Detachable wing panels of an unmanned aircraft plug into the centre wing by a main tube. A second, smaller pin must stop each panel from turning about that tube, and must let a latch hold it on.

Datum: the inboard face of the panel's root rib, with the pin pointing inboard.
- Root rib: 1.9 thick, hole 8.1 with a flat 3.35 below the axis. The space behind it is free, and takes an M6 washer, 12 across and 1.6 thick, and a lock nut.
- Receiving bar: face 2.8 from the rib when the panel is home; bore 8.2, 22 deep. The bore is level, while the panel and pin rise outward by 0.7°.
- A vertical 4 mm latch pin crosses the bore 8 inside the bar's face. It must go in only when the panel is home.
- Loads: about 100 N across and 100 N outward.
- Fitted and removed in the field, often with dust about. 120 a year.

The loads are small; what matters is that the pin stays square, enters easily and doesn't wear. It is turned from 7075-T6, which dents less than softer alloys when the panel is pushed on askew.

A 12 mm flange, 2 mm thick, seats on the rib and fits the 2.8 mm gap. Behind it a 1.7 mm shank sits in the rib's hole, shorter than the rib is thick, so the M6 lock nut and its washer clamp the sheet and not the shank. The washer is needed: a bare nut would barely overlap the 8.1 mm hole, and would sit partly over the thread's undercut. A flat milled on the shank at 3.3 mm keeps the eye upright.

The pin is 8 mm for the first 7 mm beyond the flange, where it locates with 0.1 mm a side. Then it drops to 7.6 mm, so the 0.7° tilt can't jam the tip, which is chamfered by 1 mm.

The eye is 4.5 mm and lies 10.8 mm from the rib. If the panel is more than a fraction of a millimetre short of home, the 4 mm latch won't pass.

The part in build123d (millimetres):

```python
"""Locating pin. Its shank sits in the root rib; the latch pin passes its eye only when the wing is home.

z runs inboard from the rib's inboard face, and y points down.
"""

import math
from build123d import *

PANEL_X = 633
DIHEDRAL = 0.7
OUTER_RIBS = (2, 240, 520, 800, 1076)
POINT_H = (10, 24)
PIN_D = 8
PIN_L = 20
PIN_FLAT = 3.3
PIN_SHANK = 1.7
LATCH_X, LATCH_D = 34, 4  # ball-lock pin across the locating pin
PIN_H = sum(POINT_H) / 2
BOOM_X = 590
Y = Vector(0, 1, 0)
CUT = Mode.SUBTRACT


def both(half):
    return -half, half


def block(x, y, z, mode=Mode.ADD):
    with Locations((min(x), min(y), min(z))):
        Box(abs(x[1] - x[0]), abs(y[1] - y[0]), abs(z[1] - z[0]), align=Align.MIN, mode=mode)


def rods(d, starts, way, length, mode=Mode.ADD):
    with Locations(*[Plane(start, z_dir=way) for start in starts]):
        Cylinder(d / 2, length, align=(Align.CENTER, Align.CENTER, Align.MIN), mode=mode)


def bores(d, starts, way, length):
    rods(d, starts, way, length, CUT)


def outline(corners, plane=Plane.XY):
    """A face through corners (u, v) or (u, v, radius)."""
    points, runs = [Vector(c[0], c[1]) for c in corners], []
    for k, (corner, p) in enumerate(zip(corners, points)):
        if len(corner) < 3:
            runs.append([p])
            continue
        a, b = (points[k - 1] - p).normalized(), (points[(k + 1) % len(points)] - p).normalized()
        half, r = math.radians(a.get_angle(b)) / 2, corner[2]
        runs.append([p + a * (r / math.tan(half)), p + (a + b).normalized() * (r / math.sin(half) - r), p + b * (r / math.tan(half))])
    edges = []
    for run, following in zip(runs, runs[1:] + runs[:1]):
        edges += [Edge.make_three_point_arc(*run)] if len(run) > 1 else []
        edges.append(Edge.make_line(run[-1], following[0]))
    return plane * Face(Wire(edges))


def turned(profile, lead=0.0):
    """A piece turned about z from (radius, z) corners; lead chamfers its outside corners."""
    with BuildPart() as part:
        revolve(outline(broken(profile, lead), Plane.XZ), Axis.Z)
    return part.part


def broken(profile, lead):
    """An anticlockwise profile with its square outside corners chamfered."""
    points, out = [Vector(*c) for c in profile], []
    for k, p in enumerate(points):
        a, b = p - points[k - 1], points[(k + 1) % len(points)] - p
        square = lead and a.normalized().cross(b.normalized()).Z > 0.99 and min(a.length, b.length) > 2.1 * lead
        out += [p - a.normalized() * lead, p + b.normalized() * lead] if square else [p]
    return [(p.X, p.Y) for p in out]


LOCATING_PIN = [(0, -13), (2.4, -13), (3, -12.4), (3, -PIN_SHANK - 1.6), (2.3, -PIN_SHANK - 1.6), (2.3, -PIN_SHANK), (PIN_D / 2, -PIN_SHANK), (PIN_D / 2, 0), (6, 0), (6, 2),
                (PIN_D / 2, 2), (PIN_D / 2, 9), (PIN_D / 2 - 0.2, 10), (PIN_D / 2 - 0.2, PIN_L + 1), (PIN_D / 2 - 1.2, PIN_L + 2), (0, PIN_L + 2)]
PIN_EYE, PIN_EYE_D = PANEL_X + OUTER_RIBS[0] - PIN_H * math.sin(math.radians(DIHEDRAL)) - BOOM_X - LATCH_X, LATCH_D + 0.5

with BuildPart() as part:
    add(turned(LOCATING_PIN))
    block(both(PIN_D), (PIN_FLAT, PIN_D), (-PIN_SHANK, 0), CUT)
    bores(PIN_EYE_D, [(0, -PIN_D, PIN_EYE)], Y, 2 * PIN_D)

result = part.part
```
